Three places on the sewing machine's main shaft need a short stroke of 1.83 mm in all, and I want one part for all three: 900 a year.

The shaft is 14 mm and turns at 4,500 rev/min. At each place it has a flat 0.4 mm deep. On the same side, 7.1 mm along from the middle of the flat, is a 2 mm oil outlet. Two of the parts drive links 4 mm thick; the third drives a sliding block 6 mm thick. All are bored 20 mm. The block slides in the 24 mm high fork of a bar of its own thickness, and your part must also guide that bar on one side. A second bar runs 0.1 mm beyond the block's far face, so nothing may stick out there. Allow 200 N on the bore.

The running face slides at 4.7 m/s (π × 20 mm × 75 rev/s) and carries 200 N / (20 × 4 mm) = 2.5 MPa under a link. That calls for a hard, smooth, oiled journal, so I turn the piece from 42CrMo4, then harden and grind the journal to 19.96 mm.

The 14 mm bore lies 0.915 mm off centre, half the stroke. This leaves a 2.1 mm wall on the thin side. The M4 set screw and the 2 mm oil hole go through the thick side, where the flange gives the screw 7.4 mm of wall. They stand 7.1 mm apart, to meet the shaft's flat and outlet.

The flange is 27 mm across and 8 mm long. Inside its chamfer it reaches 1.1 mm past each edge of the 24 mm fork and so guides the bar. The journal is 5.8 mm long, shorter than the block, and stays clear of the second bar.

The part in CadQuery (millimetres):

```python
"""Small eccentric."""

import cadquery as cq

PLAY = 0.04
HUB = 8
MAIN_D = 14
OIL_WAY = 2
SMALL_THROW = 1.83 / 2
SMALL_D = 20
SMALL_FLANGE = 27

d = SMALL_D
throw = SMALL_THROW
flange = SMALL_FLANGE
journal = 5.8
edge = 0.4

piece = (
    cq.Workplane("XY")
    .circle(flange / 2)
    .extrude(HUB)
    .edges("%CIRCLE")
    .chamfer(edge)
    .union(
        cq.Workplane("XY", origin=(0, 0, HUB))
        .circle((d - PLAY) / 2)
        .extrude(journal)
        .faces(">Z")
        .edges()
        .chamfer(edge)
    )
)

main_bore = cq.Workplane("XY", origin=(-throw, 0, 0)).circle(MAIN_D / 2).extrude(15)
oil_way = cq.Workplane("YZ", origin=(0, 0, HUB + 3.1)).circle(OIL_WAY / 2).extrude(d)
set_screw_hole = cq.Workplane("YZ", origin=(0, 0, HUB / 2)).circle(4 / 2).extrude(24)

result = piece.cut(main_bore).cut(oil_way).cut(set_screw_hole)
```
